We need something to hang a small air tank on, on the side of a turning column. The tank weighs 6 kg and stands upright. It has two steel feet, each 224 mm wide, 50 mm high and 6 mm thick, with holes for M6 screws 101 mm to either side of its middle.

Two horizontal 5 mm collar plates are welded to the column, and their straight edges are what you can weld to. Taking the underside of the lower collar as zero, the upper collar's top is at 367 mm and the feet's middles are at 138 and 333 mm. Seen from outside, the edges run from 82 mm left of the tank's middle to 134 mm right of it.

The tank must come off from outside, with no access behind. The machine has a mass limit, so don't spend steel here. 120 a year.

The load is only 60 N, so stiffness at the screws and low mass matter more than strength. One flat plate, laser-cut from 5 mm S235, spans both collars: 367 mm high and 230 mm wide, 3 mm more than the feet on each side. It is welded to the collars' edges and painted.

Nobody can hold a nut behind it, so the four holes are tapped M6 in the plate itself. Five millimetres gives five threads, enough for a tank this light.

The feet bear on the plate near their screws, so the middle does no work. A window of 166 × 320 mm takes out about 2.1 of 3.3 kg. It leaves a 32 mm strip at each side for the screws and 23.5 mm at top and bottom for the welds to the collars. Its corners have a 20 mm radius, so the frame that remains has no sharp notch.

CAD program (FreeCAD, mm):

```python
"""Reserve plate."""

import FreeCAD as App
import Part
from FreeCAD import Vector

COLLAR_T = 5
COLLAR_Z = (1662, 2024)
RESERVE_FOOT_Z = (1800, 1995)
RESERVE_FOOT_L = 224
RESERVE_BOLT = 101
RESERVE_WINDOW = (-83, 83)
TANK_WINDOW_H = 320


def holes(d, points):
    """Round holes, as cylinders to cut from the plate."""
    return [Part.makeCylinder(d / 2, COLLAR_T, Vector(x, y, 0)) for x, y in points]


def rounded_box(x, y, w, h, r):
    """Box as thick as the plate, centred on x, y, with rounded upright edges."""
    box = Part.makeBox(w, h, COLLAR_T, Vector(x - w / 2, y - h / 2, 0))
    upright = [e for e in box.Edges if e.BoundBox.ZLength > COLLAR_T / 2]
    return box.makeFillet(r, upright)


width = RESERVE_FOOT_L + 6
bolt = RESERVE_BOLT
feet = RESERVE_FOOT_Z
window = RESERVE_WINDOW

low, high = COLLAR_Z[0], COLLAR_Z[1] + COLLAR_T
plate = rounded_box(0, (high - low) / 2, width, high - low, 3)
for hole in holes(6, [(x, z - low) for x in (-bolt, bolt) for z in feet]):
    plate = plate.cut(hole)
plate = plate.cut(
    rounded_box(sum(window) / 2, (high - low) / 2, window[1] - window[0], TANK_WINDOW_H, 20)
)

result = plate
Part.show(result)
```
